This is the base of a 400 kg barn robot's welded frame. Datum: the robot's middle; x left, y to the tail, in mm. Fifty a year, in wet manure.
- Underside 40 above the floor.
- Wheels 300 × 100 at x ±380, y 195, axle 150 high.
- Bulkhead on top, front face at y −165. Walls end at y 554, x 440 and x −453.
- Gear case posts, M10 from below: x ±272.5, y 25 and 334.
- Hinge pin, 12 spigot: x 444, y 30.
- Two 31 kg batteries centred at y 466; M8 ties at x 0 and ±350, y 479.
- M5 units: 80 × 144 patterns centred at x ±100, y 240; x ±36 at y 215 and 285; x −375 at y 465 and 531.
- M3 resistor: (−9, 155) and (9, 175).
- Water must drain.

One flat plate can carry all of this, so I laser-cut it from 10 mm S235, which welds to the walls. The batteries hang 132 mm behind the rear posts: 608 N × 132 mm is 80 Nm, and the 624 mm wide neck between the wheels sees about 8 MPa.

Two bays, y 65 to 335 and open to the flanks, let the wheels come off sideways. At plate height they clear the tyre by 18 mm ahead and inside, and 28 mm behind.

The hinge lies outside the left edge, so a lug of 20 mm radius reaches out round its 12 mm seat and leaves 14 mm of steel there. The 10 mm gives the M8 ties eight turns of thread, so no nuts hang below. The posts get 11 mm clearance holes. Four 20 mm drains stand in the open floor. Threads and hinge seat are cut after welding, when the frame has stopped moving.

The part in CadQuery (millimetres):

```python
"""Floor plate."""

import cadquery as cq

BODY_RIGHT = 465
BODY_TAIL = 566
TAIL_R = 55
SKIRT_T = 12
PLATE = 10
BULKHEAD_Y = -165
BAY_X, BAY_YS = 312, (65, 335)
FLANK_X = BODY_RIGHT - SKIRT_T
BACK_Y = BODY_TAIL - SKIRT_T
ARCH_Y = 350
FLANK_YS = (ARCH_Y, 505)
GUARD_X = 440
DRAIN_D = 20
FLOOR_DRAINS = [(x, y) for x in (-160, 160) for y in (30, 355)]
CHEEK_X, CHEEK_YS, POST = 240, (10, ARCH_Y - 1), (45, 30)
POST_X = CHEEK_X + PLATE + POST[0] / 2
POST_YS = (CHEEK_YS[0] + POST[1] / 2, CHEEK_YS[1] - POST[1] / 2)
HINGE = (444, 30)
LUG_R = 20
HINGE_SPIGOT = (12, 9)
CLAMP_Y = 479
TIE_XS = (-350, 0, 350)
DRIVER_X = 100
DRIVER_Y = 240
DRIVER_HOLES = (80, 144)
CONTACTOR_YS = (285, 215)
CONTACTOR_HOLES = 72
RESISTOR_Y, RESISTOR_HOLES = 165, [(-9, -10), (9, 10)]
DIODE_AT, DIODE_HOLES = (-375, 498), 66
CLEAR = {3: 3.4, 4: 4.5, 5: 5.5, 6: 6.6, 8: 9, 10: 11, 12: 13.5}
SIDES = (1, -1)


def grid(x, y, centre=(0, 0)):
    """The corners of a bolt pattern."""
    return [(centre[0] + i * x / 2, centre[1] + j * y / 2) for i in SIDES for j in SIDES]


POSTS = [(side * POST_X, y) for side in SIDES for y in POST_YS]
TIES = [(x, CLAMP_Y) for x in TIE_XS]
DRIVER_SCREWS = [place for side in SIDES for place in grid(*DRIVER_HOLES, (side * DRIVER_X, DRIVER_Y))]
CONTACTOR_SCREWS = [(side * CONTACTOR_HOLES / 2, y) for y in CONTACTOR_YS for side in SIDES]
RESISTOR_SCREWS = [(x, RESISTOR_Y + y) for x, y in RESISTOR_HOLES]
DIODE_SCREWS = [(DIODE_AT[0], DIODE_AT[1] + side * DIODE_HOLES / 2) for side in SIDES]
FLOOR_TAPS = {8: TIES, 5: DRIVER_SCREWS + CONTACTOR_SCREWS + DIODE_SCREWS, 3: RESISTOR_SCREWS}
HINGE_SEAT = HINGE_SPIGOT[0]

front, lug_root = BULKHEAD_Y - PLATE, HINGE[1] - LUG_R
left = [(370, front), (405, -90), (420, -10), (420, lug_root), (HINGE[0] - 5, lug_root), (HINGE[0] - 5, BAY_YS[0]), (BAY_X, BAY_YS[0]), (BAY_X, BAY_YS[1]), (GUARD_X, BAY_YS[1]), (GUARD_X, BACK_Y)]
right = [(TAIL_R - BODY_RIGHT, BACK_Y), (-FLANK_X, FLANK_YS[1] + 8), (-FLANK_X, BAY_YS[1]), (-BAY_X, BAY_YS[1]), (-BAY_X, BAY_YS[0]), (-400, BAY_YS[0]), (-345, front)]
lug = (
    cq.Workplane("XY")
    .center((420 + HINGE[0]) / 2, HINGE[1])
    .slot2D(HINGE[0] - 420 + 2 * LUG_R, 2 * LUG_R)
    .extrude(PLATE)
)
floor = (
    cq.Workplane("XY")
    .polyline(left + right)
    .close()
    .extrude(PLATE)
    .edges("|Z")
    .fillet(5)
    .union(lug)
    .faces(">Z")
    .workplane(origin=(0, 0, 0))
    .pushPoints(POSTS)
    .hole(CLEAR[10])
    .pushPoints([HINGE])
    .hole(HINGE_SEAT)
    .pushPoints(FLOOR_DRAINS)
    .hole(DRAIN_D)
)
for d, places in FLOOR_TAPS.items():
    floor = floor.pushPoints(places).hole(d)

result = floor
```
